A spraying drone's front and rear castings are joined by a straight member on each side of the tank, 6,000 a year in all. From the middle of its length and section, in mm: each casting enters 74 deep, up to x ±300, with a 23.4 x 63.4 spigot tapped M6 below at x ±238 and above and below at ±266 and ±288; an arm cradle takes two M5 screws outside at x 0, heights -8 and 20; a battery guide takes M4 screws inside, toward one end, 250 and 277 from the middle at heights ±27; and a wiring harness runs through the member, joined by a lead that enters below, 30 from the middle. The swollen tank comes within 18 of the centre plane, a rotor beyond each end lifts 620 N up to 897 from the middle, and everything is wetted by pesticide.

The spigots and the harness call for a hollow section, and nothing changes along its length, so I saw it from 6063-T6 box extrusion. A 0.3 mm glue gap round the spigot and 3 mm walls give 30 x 70 mm outside, which leaves 3 mm to the swollen tank.

Bending is highest near the middle. The 10 mm lead hole in the lower wall leaves a section modulus of about 7,820 mm³, and 620 N x 0.867 m = 538 N m there gives 69 MPa, well below yield.

Holes for the spigot screws are 6.6 mm. The cradle's holes are 7 mm, for blind rivet nuts, because no one can reach a nut inside. The hole pattern repeats at both ends, including a second lead hole, so one beam turned end for end fits either side. The guide holes at the end without guides let glue in. All holes are drilled in one jig, and the beam is coated afterwards.

The model, in CadQuery:

```python
"""Side beam."""

import cadquery as cq

FRAME_Z = 547
BEAM_END = 300
BEAM_W = 30
BEAM_H = 70
BEAM_WALL = 3
SPIGOT_X = (238, 266, 288)
FRAME_WALL = 3.5
SHELF_SCREWS = [(x, z) for x in (250, 277) for z in (-27, 27)]  # about the beam's middle, into the rear spigots' flanges; at the front the glue goes in through these holes
BEAM_OUTLET = 30
REAR_ARM_Z = 588
CRADLE_SCREWS = (-14, 14)
SIDES = (1, -1)

RIVET_NUT = (7, 12)

CRADLE_Z = REAR_ARM_Z
GROMMETS = {"Beam grommet": (10, 3.2, BEAM_WALL), "Front grommet": (20, 12, FRAME_WALL), "Rear grommet": (12.5, 4, FRAME_WALL)}  # hole, bore, wall

bottom = cq.Workplane("XY", origin=(0, 0, -BEAM_H / 2))
spigot_holes = bottom.pushPoints([(s * x, 0) for s in SIDES for x in SPIGOT_X[1:]]).circle(6.6 / 2).extrude(BEAM_H + 1)
inner_spigot_holes = bottom.pushPoints([(s * SPIGOT_X[0], 0) for s in SIDES]).circle(6.6 / 2).extrude(BEAM_WALL + 1)
outlets = bottom.pushPoints([(s * BEAM_OUTLET, 0) for s in SIDES]).circle(GROMMETS["Beam grommet"][0] / 2).extrude(BEAM_WALL + 1)
cradle_holes = (
    cq.Workplane("XZ", origin=(0, BEAM_W / 2, 0))
    .pushPoints([(0, CRADLE_Z + z - FRAME_Z - BEAM_H / 2) for z in CRADLE_SCREWS])
    .circle(RIVET_NUT[0] / 2)
    .extrude(BEAM_WALL + 1)
)
shelf_holes = (
    cq.Workplane("XZ", origin=(0, -BEAM_W / 2, 0))
    .pushPoints([(s * x, z) for s in SIDES for x, z in SHELF_SCREWS])
    .circle(4.5 / 2)
    .extrude(-(BEAM_WALL + 1))
)

beam = (
    cq.Workplane("XY")
    .box(2 * BEAM_END, BEAM_W, BEAM_H)
    .edges("|X")
    .fillet(BEAM_WALL)
    .cut(cq.Workplane("XY").box(2 * BEAM_END + 2, BEAM_W - 2 * BEAM_WALL, BEAM_H - 2 * BEAM_WALL))
    .cut(spigot_holes)
    .cut(inner_spigot_holes)
    .cut(cradle_holes)
    .cut(outlets)
    .cut(shelf_holes)
)

result = beam
```
